One bar must turn the four slats of a fan's shutter together. Datum: the top slat's crank pin; sideways distances are from the shutter's middle.

- Crank pins: four, 4 mm thick, 75 mm apart in a vertical line. They stand out of their arms at 152.6 mm and end at 158.5 mm.
- A fixed wall stands at 159.5 mm.
- The drive is a fork in a 3 mm plate, from 150 to 153 mm. Its slot is 4.2 mm wide, lies level, and is 265 mm below the datum.
- The bar stays upright while its pins swing on a 20 mm radius through 91°.
- The fork pulls down with up to 26 N if a slat sticks, and pushes back up with less than 9 N.
- Rain, dust and frost; no grease.
- 50,000 a year, put together by hand without loose fasteners.

Running dry on plastic pins in the wet suggests acetal. The bar is a plain moulded strip, 10 × 3 mm, and 275 mm long. At a hole the section left is 5.8 × 3 mm, so the straight pull of 26 N gives only 1.5 MPa. With the bar against the wall, though, the fork pulls 4.15 mm beside the strip's middle and bends it. In the plain strip below the holes that adds 26 × 4.15 / 15 = 7.2 MPa to 0.9 MPa of pull, so about 8 MPa in all, which is still little for acetal.

The four holes are 4.2 mm for 4 mm pins. Hubs on the wall side lengthen them to about 5.4 mm, so the bar doesn't tilt on its pins. The hubs end 1 mm from the fixed wall. The wall therefore keeps the bar on its pins, and no clips are needed.

A 4 mm pin for the fork is moulded on the other side, 40 mm below the lowest hole. It is 8 mm long, so it still spans the fork when the bar drifts sideways. With the bar against the wall it is loaded 2.65 mm from its root, and sees 26 × 2.65 / 6.3 = 11 MPa.

The model, in OpenSCAD:

```openscad
/*
Link bar, drawn with y up and z toward the fixed wall.

The origin is midway between the four holes, 112.5 mm below the datum, and in the
middle of the strip's thickness, 154.65 mm from the shutter's middle.
*/

$fn = 96;

WALL = 2.5;
DRAFT = 1;
PLAY = 0.2;
SLATS = 4;
SLAT_PITCH = 75;
PIVOT_D = 4;
ARM_X = 151.5;
LINK_W = 10;
LINK_T = 3;
LINK_END = 158.5;
LINK_TAIL = 40;
LINK_PIN = 8;
LINK_X = ARM_X + WALL / 2 + 2 * PLAY + LINK_T / 2;

span = (SLATS - 1) * SLAT_PITCH;
pivots = [for (i = [0 : SLATS - 1]) [0, i * SLAT_PITCH - span / 2]];

module link() {
    linear_extrude(LINK_T, center = true)
        hull()
            for (y = [-span / 2 - LINK_TAIL, span / 2])
                translate([0, y]) circle(d = LINK_W);
}

// the cones start in the middle of the strip and have radius PIVOT_D at its face
module posts() {
    height = LINK_END - LINK_X;
    for (p = pivots)
        translate(p)
            cylinder(
                h = height,
                r1 = PIVOT_D + LINK_T / 2 * tan(DRAFT),
                r2 = PIVOT_D - (height - LINK_T / 2) * tan(DRAFT)
            );
}

module bores() {
    for (p = pivots)
        translate([p.x, p.y, -LINK_T])
            cylinder(h = LINK_END - LINK_X + 2 * LINK_T, d = PIVOT_D + PLAY);
}

// pin for the drive's fork
module pin() {
    translate([0, -span / 2 - LINK_TAIL, -LINK_T / 2 - LINK_PIN])
        cylinder(h = LINK_PIN + LINK_T / 2, d = PIVOT_D);
}

difference() {
    union() {
        link();
        posts();
    }
    bores();
}
pin();
```
